- This link joins a valve's carriage to a pair of swinging upper links and pushes it shut.
- Datum: the carriage's pin axis in the shut position; x toward the upper links' pivot end.
- The upper links' fixed pivot is at (92.3, 36.5) mm. They are 65.5 mm long between pins.
- When shut, upper and lower links must stand 8° past a straight line, to lock.
- Pins: 4.95 mm at both ends. The gap is 3.4 mm wide at each, between the upper links and in the carriage.
- When open, the link points 59° to the -y side. A corner of the carriage then lies at (8, -24.5) mm from the carriage's pin.
- Load: 900 N of push or pull, if the carriage jams near its open end.
- Ultra-high vacuum, no lubricant, bakeout at 200 °C. The pins are silvered.
- 500 a year.

The lock angle fixes the length. The pivots are 99.26 mm apart, and 8° at the knee puts the upper link's 65.5 mm at 9.12 mm across and 64.86 mm along. So the link is √(99.26² - 9.12²) - 64.86 = 33.97 mm between pins.

It is laser cut from 3 mm stainless sheet, which leaves 0.2 mm on each side in both gaps. The eyes are drilled and reamed to 5 mm, because play there comes off the lock.

The outline is a plain slot shape, 9 mm wide. In the open position the carriage's corner is 5.9 mm from the link's centre line, so a half width of 4.5 mm clears it by 1.4 mm. The eye keeps 2 mm of metal on each side of the pin: 900 N on 2 x 2 x 3 = 12 mm² is 75 MPa, well inside what 304 bears. Both ends are alike, so it fits either way round.

CAD program (CadQuery, mm):

```python
"""Lower link, drawn along x from the carriage's pin; when shut it lies 27 degrees from the brief's x, toward +y.

PIVOT and HITCH (the carriage's pin) are places in the shut valve, counted from its port's axis.
"""

from math import cos, radians, sin, sqrt
import cadquery as cq

SHEET = 3
LINK_PIN = 5
EYE = 9
CAR_X = -0.8
HITCH_X = 25
PIVOT = 116.5 + 36.5j
UPPER_L = 65.5
PAST_CENTRE = radians(8)
HITCH = complex(CAR_X + HITCH_X)
LOWER_L = sqrt(abs(PIVOT - HITCH) ** 2 - (UPPER_L * sin(PAST_CENTRE)) ** 2) - UPPER_L * cos(PAST_CENTRE)
length = LOWER_L
eye = LINK_PIN
width = EYE

result = (
    cq.Workplane("XY")
    .center(length / 2, 0)
    .slot2D(length + width, width)
    .extrude(SHEET / 2, both=True)
    .pushPoints([(-length / 2, 0), (length / 2, 0)])
    .circle(eye / 2)
    .cutThruAll()
)
```
